- Lifts one corner of a seven-inch quadcopter, turning anticlockwise seen from above.
- Seat: a flat 12 mm boss. From it rises a 4.98 mm plain shank, becoming an M5 thread 5.5 mm above the seat and ending at 14.5 mm. A lock nut 6.6 mm high, with an 11.4 mm flange, clamps the hub.
- Motor: 0.3 N m at 21,500 rpm in bursts; about 23 N of lift is wanted there, 25 N at most.
- Room: the next propeller's axis is 193 mm away, and the battery's side 95 mm from this axis.
- Hits grass and twigs; crews carry spares.
- 2,000 a year, plus spares.

With spares on top of 2,000 a year, and a twisted blade that would be slow to machine, this is an injection moulding. Glass-filled nylon, PA6-GF30, gives stiffness and survives knocks.

Three blades reach a radius of 88.9 mm, 6 mm short of the line of the battery's side. The angle falls from 28 degrees near the root to 10.5 at the tip. At three-quarters radius it is about 13.8 degrees, which makes 4 inches of pitch.

Blades thin from 2.8 mm at the root to 1.1 mm at the tip, with a 0.4 mm trailing edge, the thinnest that fills.

The hub is 13 mm across and 7 mm high, so the nut reaches full thread. Six pockets keep its walls near 1.5 mm, and solid ribs remain behind both edges of each blade. The 5 mm bore is reamed, because the shank centres the propeller.

Root stress is estimated at 48 MPa at full speed. The roots meet the hub without a fillet, so an overspeed test must come first.

CAD program (CadQuery, mm):

```python
"""Propeller CCW."""

from math import radians, tan
import cadquery as cq

PROP_HUB_D, PROP_HUB_H, BLADES, CAMBER = 13, 7, 3, 0.04  # blade count and camber
PROP_BORE, PROP_MOUTH = 5, 5.6  # reamed H7, with a lead-in
POCKET_ARC = 26  # the hub's pockets leave a rib behind both edges of each blade
TRAILING_EDGE = 0.4  # the thinnest that fills in the mould
CHORD_STATIONS = (1, 0.8, 0.6, 0.4, 0.22, 0.1, 0.03, 0)  # from the trailing edge to the nose
BLADE = [  # radius, width seen from above, blade angle, thickness, sweep, height of the chord's middle
    (4, 8, 24, 2.8, 0, 3.6),  # the root stands near the line of the blade's centrifugal pull
    (9, 9.5, 27, 2.6, 0.2, 4),
    (15, 13, 28, 2.4, 0.6, 4.2),
    (24, 16.5, 23.5, 2.1, 1, 4.5),
    (35, 18.5, 20, 1.9, 1.2, 4.6),
    (48, 18.5, 17.5, 1.7, 1, 4.8),
    (61, 16.5, 15, 1.5, 0.5, 5),
    (73, 13.5, 12.5, 1.3, -0.2, 5.2),
    (82, 10, 11, 1.2, -1, 5.3),
    (88.8, 4.5, 10.5, 1.1, -2, 5.3),
]


def blade_point(row, hand, u, side=0):
    """A point at u of the chord from the nose, on the blade's back (side 1), face (-1) or camber line (0). The thickness runs as in the NACA four-digit aerofoils."""
    radius, width, angle, thickness, sweep, height = row
    middle = height + (0.5 - u) * width * tan(radians(angle)) + CAMBER * width * 4 * u * (1 - u)
    if side:
        form = 2.969 * u ** 0.5 - 1.26 * u - 3.516 * u ** 2 + 2.843 * u ** 3 - 1.036 * u ** 4
        middle += side * ((thickness - 0.3 * TRAILING_EDGE) * form + TRAILING_EDGE * u) / 2
    return cq.Vector(radius, hand * (sweep + (0.5 - u) * width), middle)


def blade_section(row, hand):
    back, face = ([blade_point(row, hand, u, side) for u in CHORD_STATIONS] for side in (1, -1))
    along = [-u ** 0.5 for u in CHORD_STATIONS] + [u ** 0.5 for u in CHORD_STATIONS[-2::-1]]
    skin = cq.Edge.makeSpline(back + face[-2::-1], parameters=along)
    return cq.Wire.assembleEdges([skin, cq.Edge.makeLine(face[0], back[0])])


hand = 1

lean = PROP_HUB_H * tan(radians(0.6))
blade = cq.Workplane(obj=cq.Solid.makeLoft([blade_section(row, hand) for row in BLADE]))
pocket = (  # cores out the hub
    cq.Workplane("XZ")
    .polyline([(4.05, 1.6), (5.05, 1.6), (5.15, PROP_HUB_H), (3.95, PROP_HUB_H)])
    .close()
    .revolve(POCKET_ARC, (0, 0, 0), (0, 1, 0))
)
prop = (
    cq.Workplane("XZ")
    .polyline([(0, 0), (PROP_HUB_D / 2, 0), (PROP_HUB_D / 2 - lean, PROP_HUB_H), (0, PROP_HUB_H)])
    .close()
    .revolve(360, (0, 0, 0), (0, 1, 0))
    .faces(">Z")
    .edges()
    .fillet(0.5)
    .faces("<Z")
    .workplane(origin=(0, 0, 0))
    .cskHole(PROP_BORE, PROP_MOUTH, 90)
)
for i in range(BLADES):
    prop = prop.union(blade.rotate((0, 0, 0), (0, 0, 1), i * 360 / BLADES))
for i in range(2 * BLADES):
    prop = prop.cut(pocket.rotate((0, 0, 0), (0, 0, 1), i * 180 / BLADES - POCKET_ARC / 2))

result = prop
```
